The pod holds one motor of a toy quadcopter and plugs up into a corner of its frame. Datum: motor axis, at the level of the frame's underside; the frame lies toward -x.

- Frame sockets for 4.8 x 2.8 mm studs at x = -17.6 and -9.6. The frame and a plate on it end at x = -5.7, from z = 0 to 8.
- A tie plate's stud, same size, enters from below at x = -17.6; that plate's top is at z = -4.
- Motor: 8.5 x 20 mm, front face at z = 13.7, leads at the rear. Its plug, 3.2 x 4.25 mm, must pass through. It must not turn under 4 mN m, and must come out by hand.
- A cap sits on the pod at z = 7.3. Its two loops hang at ±y, with openings 2.7 mm wide; their crossbars' tops are at z = 5.65, inner faces 5.8 mm from the axis.
- A guard's hook, 2 x 4 mm, needs a place on the +x side.
- Thrust is 0.3 N upward. In a fall up to 13 N pulls down at the axis before the studs let go, the one at x = -9.6 at up to 12 N.
- 200,000 a year.

The pod is a tube for the motor with a studded arm, moulded in one piece in ABS.

The can stands on a ledge. Three ribs guide it with 0.04 mm of play and grip only its lowest 1.5 mm, 0.09 mm tight. That resists turning, yet a short grip lets fingers draw the motor out. A slot of 3.6 x 5.2 mm in the floor passes the plug.

The arm is 4 mm high and 7.8 mm wide, with two studs on top and a ribbed socket below for the tie plate. A fall bends it most at the inner stud, with 13 x 17.6 - 12 x 8 = 133 N mm. On a section modulus of about 7.4 mm³ that is 18 MPa.

Barbs 2.3 mm wide catch the cap's loops by 0.3 mm, and two ears on the rim key the cap. The eye on the outer side opens 2.3 x 4.2 mm for the hook.

The mould parts under the barbs and steps down to the arm's underside, so neither needs a slide.

CAD program (build123d, mm):

```python
"""Motor pod. The tube stands on the origin; its arm points to -x, the eye for a propeller guard to +x.
The frame's underside, from which the brief measures heights, is at z = 8.7 here."""

import math
from build123d import *

PITCH = 8
PLAY = 0.2                      # a plate is this much shorter than its cells
PLATE_W = PITCH - PLAY
PLATE_H = 4
STUD_D, STUD_H, STUD_EDGE = 4.8, 2.8, 0.3
STUD_LAND, STUD_RELIEF = 1, 0.1         # a stud grips with its foot, at the socket's mouth, where the walls give most
SOCKET_W, SOCKET_DEPTH = 5.7, 3         # its thin walls are the springs that press the ribs on a stud
GRIP_RIB_T, GRIP_RIB_L = 0.9, 2.8
GRIP = 0.05                     # interference of a stud between a socket's ribs
STUD_PLAY = 0.05                # pins and end ribs only locate a stud, so that errors of pitch add no force
PIN_D, PIN_BORE = PITCH - STUD_D - STUD_PLAY, 1.3
STUD_CORE_D, STUD_CORE_H = 2.6, 2.6     # studs are cored from below
DIMPLE_D, DIMPLE_DEPTH, GATE_D = 2.2, 0.3, 1.1
DRAFT, SHUT_OFF = 0.6, 3        # on walls, and where one half of a mould closes on the other
REACH = 17.6                    # corner stud to rotor axis
POD_D, POD_H, POD_FLOOR, POD_EDGE = 11.2, 16, 1.1, 0.5
ARM_Z = 4.7
LEDGE_Z = 2.4
LEDGE_D = 6.8
POD_BORE = 8.7
SEAT_RIBS, SEAT_RIB_D, SEAT_RIB_TOP, SEAT_LEAD_IN = 3, 1, 13, 2
SEAT_GRIP, SEAT_GRIP_L, SEAT_PLAY = 0.09, 1.5, 0.04     # on the diameter: the ribs' feet grip the can, the rest guides it
LEAD_SLOT_L, LEAD_SLOT_W = 5.2, 3.6     # passes the motor's plug
CATCH_Z = 14.5                  # underside of the barbs
ARM_PARTING_X = -2.6            # where the mould's parting steps down to the arm
LUG_Z, LUG_W, LUG_REACH, LUG_T, LUG_BAR = 13.8, 6.4, 9.2, 1.6, 1.1
EAR_W, EAR_TOP = 4.9, 18.4
BARB_W = 2.3
BARB = 0.3
LOOP_BAR = 1.1
LOOP_Y = POD_D / 2 + 0.25
BARB_TIP = LOOP_Y - LOOP_BAR * math.tan(math.radians(SHUT_OFF)) + BARB
MOTOR_D = 8.5
UP = (Align.CENTER, Align.CENTER, Align.MIN)
SLOPE = math.tan(math.radians(DRAFT))


def cells(count, start=None):
    """Stud centres along x, about the origin unless a start is given."""
    first = -(count - 1) * PITCH / 2 if start is None else start
    return [(first + k * PITCH, 0) for k in range(count)]


def drafted(length, width, height, z=0, angle=DRAFT):
    """A block that stands at z and narrows upward."""
    with BuildPart(mode=Mode.PRIVATE) as block:
        with BuildSketch(Plane.XY.offset(z)):
            Rectangle(length, width)
        extrude(amount=height)
        draft(block.faces().filter_by(Plane.XY, reverse=True), Plane.XY.offset(z), angle)
    return block.part


def stud(dimple=False):
    """One stud on z = 0. A gated stud has a dimple with the gate's pip in it."""
    with BuildPart(mode=Mode.PRIVATE) as part:
        with BuildSketch(Plane.XZ):
            Polygon((0, 0), (STUD_D / 2, 0), (STUD_D / 2, STUD_LAND), (STUD_D / 2 - STUD_RELIEF, STUD_H), (0, STUD_H), align=None)
        revolve(axis=Axis.Z)
        chamfer(part.edges().filter_by(GeomType.CIRCLE).sort_by(Axis.Z)[-1], STUD_EDGE)
        if dimple:
            with BuildSketch(Plane.XY.offset(STUD_H)):
                Circle(DIMPLE_D / 2)
                Circle(GATE_D / 2, mode=Mode.SUBTRACT)
            extrude(amount=-DIMPLE_DEPTH, mode=Mode.SUBTRACT)
    return part.part


def facing(spots, *angles):
    """Places on stud centres, with x pointing each of those ways."""
    return [Location((x, y, 0), angle) for x, y in spots for angle in angles]


def ribbed(plan, gripping, locating):
    """A socket's plan with its round-nosed ribs. Each stands on the x axis of its place and points at the stud there."""
    with BuildSketch(mode=Mode.PRIVATE) as socket:
        add(plan)
        for places, across in ((gripping, STUD_D - GRIP), (locating, STUD_D + STUD_PLAY)):
            with Locations(*[at * Pos((across + GRIP_RIB_L) / 2, 0) for at in places]):
                SlotOverall(GRIP_RIB_L, GRIP_RIB_T, mode=Mode.SUBTRACT)
    return socket.sketch


def studded(blank, socket, studs, pins, gates, z=0):
    """Gives a blank, whose underside is at z, its socket, pins and cored studs."""
    with BuildPart(mode=Mode.PRIVATE) as part:
        add(blank)
        extrude(socket.moved(Pos(0, 0, z)), amount=SOCKET_DEPTH, dir=(0, 0, 1), mode=Mode.SUBTRACT)
        with BuildSketch(Plane.XY.offset(z)):
            with Locations(*pins):
                Circle(PIN_D / 2)
                Circle(PIN_BORE / 2, mode=Mode.SUBTRACT)
        extrude(amount=SOCKET_DEPTH)
        for spots, shape in (([s for s in studs if s not in gates], stud()), (gates, stud(dimple=True))):
            with Locations(*[(x, y, z + PLATE_H) for x, y in spots]):
                add(shape)
        with Locations(*[(x, y, z + SOCKET_DEPTH) for x, y in studs]):
            Cone(STUD_CORE_D / 2, STUD_CORE_D / 2 - 0.1, STUD_CORE_H, align=UP, mode=Mode.SUBTRACT)
    return part.part


def pod_radius(z):
    """The tube is widest at the catches, where the mould parts."""
    return POD_D / 2 - abs(CATCH_Z - z) * SLOPE


def pod_bore():
    """The room for the motor: a well for its leads, a ledge, and a drafted bore whose straight ribs guide the can and grip its rear end."""
    foot, guide = SEAT_RIB_D / 2, (SEAT_RIB_D - SEAT_GRIP - SEAT_PLAY) / 2
    with BuildPart(mode=Mode.PRIVATE) as rib:
        with BuildSketch(Plane.XZ):
            Polygon((0, LEDGE_Z), (foot, LEDGE_Z), (foot, LEDGE_Z + SEAT_GRIP_L), (guide, LEDGE_Z + SEAT_GRIP_L + 0.5), (guide, SEAT_RIB_TOP),
                    (guide / 4, SEAT_RIB_TOP + SEAT_LEAD_IN), (0, SEAT_RIB_TOP + SEAT_LEAD_IN), align=None)
        revolve(axis=Axis.Z)
    with BuildPart(mode=Mode.PRIVATE) as bore:
        with BuildSketch(Plane.XZ):
            Polygon((0, POD_FLOOR), (LEDGE_D / 2 - 0.1, POD_FLOOR), (LEDGE_D / 2, LEDGE_Z), (POD_BORE / 2, LEDGE_Z),
                    (POD_BORE / 2 + (EAR_TOP - LEDGE_Z) * SLOPE, EAR_TOP), (0, EAR_TOP), align=None)
        revolve(axis=Axis.Z)
        with PolarLocations((MOTOR_D - SEAT_GRIP) / 2 + foot, SEAT_RIBS):
            add(rib.part, mode=Mode.SUBTRACT)
    return bore.part


def over_arm():
    """The space round the arm, which the bore's half of the mould reaches down into: a block wider than the tube, with sloping sides."""
    with BuildPart(mode=Mode.PRIVATE) as space:
        with Locations((ARM_PARTING_X - 1.5 * REACH, 0)):
            add(drafted(3 * REACH, POD_D + 3, EAR_TOP - ARM_Z, ARM_Z, -SHUT_OFF))
    return space.part


arm_end = -REACH - PLATE_W / 2
with BuildPart() as tube:
    with BuildSketch(Plane.XZ) as wall:
        Polygon((0, 0), (pod_radius(0), 0), (POD_D / 2, CATCH_Z), (pod_radius(EAR_TOP), EAR_TOP), (0, EAR_TOP), align=None)
        fillet(wall.vertices().group_by(Axis.Y)[0].sort_by(Axis.X)[-1], POD_EDGE)
    revolve(axis=Axis.Z)
    # over the arm the tube's draft runs the other way
    with BuildPart(mode=Mode.SUBTRACT):
        add(over_arm())
        with Locations((0, 0, ARM_Z)):
            Cone(pod_radius(ARM_Z), pod_radius(ARM_Z) - EAR_TOP * SLOPE, EAR_TOP, align=UP, mode=Mode.SUBTRACT)
with BuildPart() as arm:
    with Locations((arm_end / 2, 0)):
        add(drafted(-arm_end, PLATE_W, PLATE_H, ARM_Z))
with BuildSketch() as plan:
    Rectangle(REACH + SOCKET_W / 2, SOCKET_W, align=(Align.MAX, Align.CENTER))
studs = cells(2, start=-REACH)
socket = ribbed(plan.sketch, facing(studs, 90, -90), facing(studs[:1], 180))
with BuildPart() as pod:
    add(studded(arm.part, socket, studs, [(-REACH + PITCH / 2, 0)], studs[:1], ARM_Z))
    with Locations((-REACH + 1.5 * PITCH, 0, ARM_Z)):
        Cone(PIN_D / 2 - 0.1, PIN_D / 2, SOCKET_DEPTH, align=UP)
    add(tube.part)
    # the rim, with two ears that key the cap
    with BuildSketch(Plane.XY.offset(POD_H)):
        Rectangle(2 * POD_D, 2 * POD_D)
        Rectangle(EAR_W, 2 * POD_D, mode=Mode.SUBTRACT)
    extrude(amount=EAR_TOP, mode=Mode.SUBTRACT)
    # barbs
    with BuildSketch(Plane.YZ):
        tip = BARB_TIP
        Polygon((-tip, CATCH_Z), (tip, CATCH_Z), (tip, CATCH_Z + 0.6), (POD_D / 2 - 0.4, EAR_TOP), (0.4 - POD_D / 2, EAR_TOP), (-tip, CATCH_Z + 0.6), align=None)
    extrude(amount=BARB_W / 2, both=True)
    # guard eye
    with BuildSketch(Plane.XY.offset(LUG_Z)) as eye:
        Rectangle(LUG_REACH, LUG_W, align=(Align.MIN, Align.CENTER))
        fillet(eye.vertices().group_by(Axis.X)[-1], 0.6)
        near, far = POD_D / 2 + 0.2, LUG_REACH - LUG_BAR
        with Locations(((near + far) / 2, 0)):
            Rectangle(far - near, LUG_W - 2 * LUG_BAR, mode=Mode.SUBTRACT)
    extrude(amount=LUG_T)
    add(pod_bore(), mode=Mode.SUBTRACT)
    Box(LEAD_SLOT_W, LEAD_SLOT_L, POD_FLOOR, align=UP, mode=Mode.SUBTRACT)

result = pod.part
```
